- Gives a small indoor toy robot its grip on hard floors and short rugs.
- Datum: the wheel's axis and middle plane.
- Wheel rim: 21 mm in diameter, 8 mm wide. A ridge in the middle stands 0.6 mm high, 2.4 mm wide at its foot and 0.6 mm at its top.
- The axle lies 12.5 mm above the nominal floor. The tyre must touch the floor before the free rollers take the load.
- Opening round the wheel: edges 13.1 mm from the axis, and sides 4.6 mm either side of the middle plane.
- Load: about 1 N when driving, 25 N when a child leans on the robot. Torque 0.02 N m driving, up to 0.21 N m when pushed by hand.
- It goes on by hand, and the 0.21 N m must not walk it off the rim.
- Needed: 400,000 a year.

Grip and hand fitting call for a soft ring, so I mould it in TPE and strip it off its core.

The bore is 20.4 mm, so the 21 mm rim stretches it by 3%. A groove to match the rim's ridge stops it from creeping sideways.

It is moulded 25 mm across. On the rim it grows by about 0.25 mm in radius, to 12.75 mm. That puts it on the floor ahead of the rollers and leaves about 0.35 mm to the edges of the opening. A width of 7 mm leaves 1.1 mm at each side.

Thirty grooves across the tread, 0.8 mm wide and 0.4 mm deep, give it edges. Where a groove crosses the ridge, 1.3 mm of rubber remains.

The part in build123d (millimetres):

```python
"""Tyre. As moulded; it is stretched over the rim and its bead, and then stands 0.25 higher.
Z is the wheel's axis. One side of the tyre lies on z = 0, so the wheel's middle plane is at z = 3.5."""

from build123d import *

CUT = Mode.SUBTRACT
WHEEL_D = 25
RIM_D = 21
TYRE_W = 7
TYRE_STRETCH = 0.6
BEAD = 0.6


def turned(points, at=Plane.XY):
    """A solid turned about the plane's normal from (radius, height) corners."""
    return Solid.revolve(Face(Wire.make_polygon([(r, 0, z) for r, z in points])), 360, Axis.Z).moved(at.location)


def bead(r, middle):
    """The ridge round the rim, and the groove for it in the tyre."""
    return [(r, middle - 1.2), (r + BEAD, middle - 0.3), (r + BEAD, middle + 0.3), (r, middle + 1.2)]


r = (RIM_D - TYRE_STRETCH) / 2
with BuildPart() as tyre:
    with BuildSketch():
        Circle(WHEEL_D / 2)
        with PolarLocations(WHEEL_D / 2, 30, 6):
            Rectangle(0.8, 0.8, mode=CUT)
    extrude(amount=TYRE_W)
    add(turned([(0, 0), (r, 0), *bead(r, TYRE_W / 2), (r, TYRE_W), (0, TYRE_W)]), mode=CUT)

result = tyre.part
```
